The end of a forearm stump rests on the floor of a printed trial cup, over a plastic cap. It needs a cushion.

- Datum: the centre of the cup's floor. There the inside is an ellipse, 44.6 by 36.6 mm, and it widens slightly upward.
- The cap, 29 mm across, lies flush in the floor and must be held down.
- When the wearer pulls the hand's cord, up to 150 N presses the stump onto the floor.
- The cushion may take at most 8 mm of the cup's depth.
- It touches skin or a liner, gets sweaty, and must come out by hand to reach the bolt under the cap.
- 50 a year.

Firm closed-cell EVA foam suits skin and sweat, because it doesn't soak. Over the floor's 1,280 mm² or so, 150 N is 0.12 MPa, a load that calls for a firm grade; comfort is to be tried on the wearer. A thickness of 6 mm leaves the stump most of the cup.

At the floor the pad is 0.6 mm oversize at the ends and sides of its oval and about 0.33 mm between them, so it grips the wall by its own squeeze, keeps the cap in and still pulls out with a fingertip. Glue would close off the bolt. The outline is four arcs, with ends of 15.5 mm radius, which follow the ellipse closely and cut cleanly by laser from flat sheet.

The model, in build123d:

```python
"""End pad."""

import math
from build123d import *

SOCKET_NEAR = (24.5, 20.5)
SOCKET_WALL = 2.2
PAD_T, PAD_GRIP, PAD_END = 6, 0.6, 15.5  # thickness; oversize at the oval's ends and sides; radius of its ends


def turned(x, z, angle):
    return Vector(x, z).rotate(Axis.Z, angle)


def oval_arcs(a, b, r):
    """The four arcs of an oval of half length a and half width b with ends of radius r, anticlockwise: centre, radius, start angle, sweep."""
    side = (a * a + b * b - 2 * a * r) / (2 * (b - r))
    half = math.degrees(math.atan2(side - b, a - r))
    arcs = [((a - r, 0), r, -half, 2 * half), ((0, b - side), side, half, 180 - 2 * half)]
    return [(turned(*centre, turn), radius, start + turn, sweep) for turn in (0, 180) for centre, radius, start, sweep in arcs]


def pad_outline():
    with BuildSketch() as outline:
        with BuildLine():
            for arc in oval_arcs(*(half - SOCKET_WALL + PAD_GRIP for half in SOCKET_NEAR), PAD_END):
                CenterArc(*arc)
        make_face()
    return outline.sketch


with BuildPart() as pad:
    extrude(pad_outline(), PAD_T)

result = pad.part
```
